- Links a surge cartridge's line blade to its varistor, and lets go when the varistor overheats.
- Datum: x, y in the cartridge's plane, z across it.
- Varistor pad: x -10.8 to -5.8, y 39 to 47, top at z -1. Joined with low-melting solder.
- Line blade: flat face at x 12.6, free for welding from y 19.7 to 24.2 and up to z 6.5.
- A nylon shutter, 1.2 mm thick, fills z -0.85 to 0.35. Its front edge, with the upper corner bevelled 0.8 mm at 45 degrees, waits at x -4.9, pushed towards -x by a spring with 6 N. Once the solder melts it must get under this part and lift it off.
- Carries surge impulses only, up to 30 kA (8/20 µs), no steady current.
- Room ends at z 7.15.
- 40,000 a year.

The part must conduct a surge and yet bend away easily, so I take a thin spring strip: phosphor bronze, 0.38 mm. It runs slantwise from blade to pad, nearly 8 mm wide, which gives 3 mm² of section. Whether that stands 30 kA needs an impulse test.

The foot lies flat on the pad. Just past the pad's edge the strip rises at 45 degrees to z 1. This slope is where the shutter's edge pushes, and it turns the push into lift. Beyond it the strip passes 0.46 mm above the shutter, so nothing rubs while the solder holds.

To let the shutter through, the foot rises 1.35 mm. Over about 28 mm of free length the leaf has 3 x 110,000 x 0.036 / 28³ = 0.54 N/mm, so it resists with only 0.7 N against the spring's 6 N.

At the other end a flange turns up to z 6.5 and lies flat on the blade for the weld. The strip is blanked and then formed, with inside bends of twice its thickness.

CAD program (OpenSCAD, mm):

```openscad
// Disconnect leaf.

$fn = 96;

HALF = 8.95;
SIDE = 1.8;
NOSE = 22.5;
ROOM = HALF - SIDE;
BLADE_X = 13.2;
BLADE_T = 1.21;
BLADE_HEAD = 13;
VARISTOR_Y = 43;
DECK = -1;
// solder pad and leaf of the disconnector
PAD_X = [-10.8, -5.8];
LEAF_T = 0.38;
LEAF_W = 8;
LEAF_Z = 1;
LEAF_ROOT = 19.8;
BLADE_FACE = BLADE_X - BLADE_T / 2;

LEAF_FOOT = DECK + LEAF_T / 2;
LEAF_HEEL = PAD_X[1] + 0.25;
LEAF_FLANGE = BLADE_FACE - LEAF_T / 2;
LEAF_PATH = [
    [PAD_X[0], LEAF_FOOT],
    [LEAF_HEEL, LEAF_FOOT],
    [LEAF_HEEL + LEAF_Z - LEAF_FOOT, LEAF_Z],
    [LEAF_FLANGE, LEAF_Z],
    [LEAF_FLANGE, BLADE_HEAD / 2]
];

function heading(a, b) = atan2(b[1] - a[1], b[0] - a[0]);
function along(h) = [cos(h), sin(h)];
function left(h) = [-sin(h), cos(h)];

// Arc round corner b, at distance d to the left of a centre line of radius r.
function bend(a, b, c, r, d) =
    let (
        h = heading(a, b),
        turn = heading(b, c) - h,
        s = sign(turn),
        centre = b - r * tan(abs(turn) / 2) * along(h) + s * r * left(h),
        steps = ceil(abs(turn) * $fn / 360)
    )
    [for (i = [0 : steps]) centre + (d - s * r) * left(h + turn * i / steps)];

// One side of the strip, from the start of the path to its end.
function strip_side(path, r, d) =
    let (n = len(path) - 1)
    concat(
        [path[0] + d * left(heading(path[0], path[1]))],
        [for (i = [1 : n - 1]) each bend(path[i - 1], path[i], path[i + 1], r, d)],
        [path[n] + d * left(heading(path[n - 1], path[n]))]
    );

function reversed(points) = [for (i = [len(points) - 1 : -1 : 0]) points[i]];

// Strip bent along a centre line in XZ, its width even about the plane.
module bent_strip(path, thickness, radius, width) {
    r = radius + thickness / 2;
    rotate([90, 0, 0])
        linear_extrude(height = width, center = true)
            polygon(concat(
                strip_side(path, r, -thickness / 2),
                reversed(strip_side(path, r, thickness / 2))
            ));
}

// The leaf slants from the line blade to the pad, between these two ends.
module leaf_plan(toe, root) {
    y0 = VARISTOR_Y - LEAF_W / 2;
    y1 = VARISTOR_Y + LEAF_W / 2;
    polygon([
        [root, LEAF_ROOT],
        [root, LEAF_ROOT + LEAF_W],
        [10.5, LEAF_ROOT + LEAF_W],
        [3.5, y1],
        [toe, y1],
        [toe, y0],
        [-2, y0],
        [5, LEAF_ROOT]
    ]);
}

module leaf() {
    intersection() {
        bent_strip(LEAF_PATH, LEAF_T, 2 * LEAF_T, 2 * VARISTOR_Y + LEAF_W);
        linear_extrude(height = 2 * ROOM, center = true)
            leaf_plan(-NOSE, NOSE);
    }
}

leaf();
```
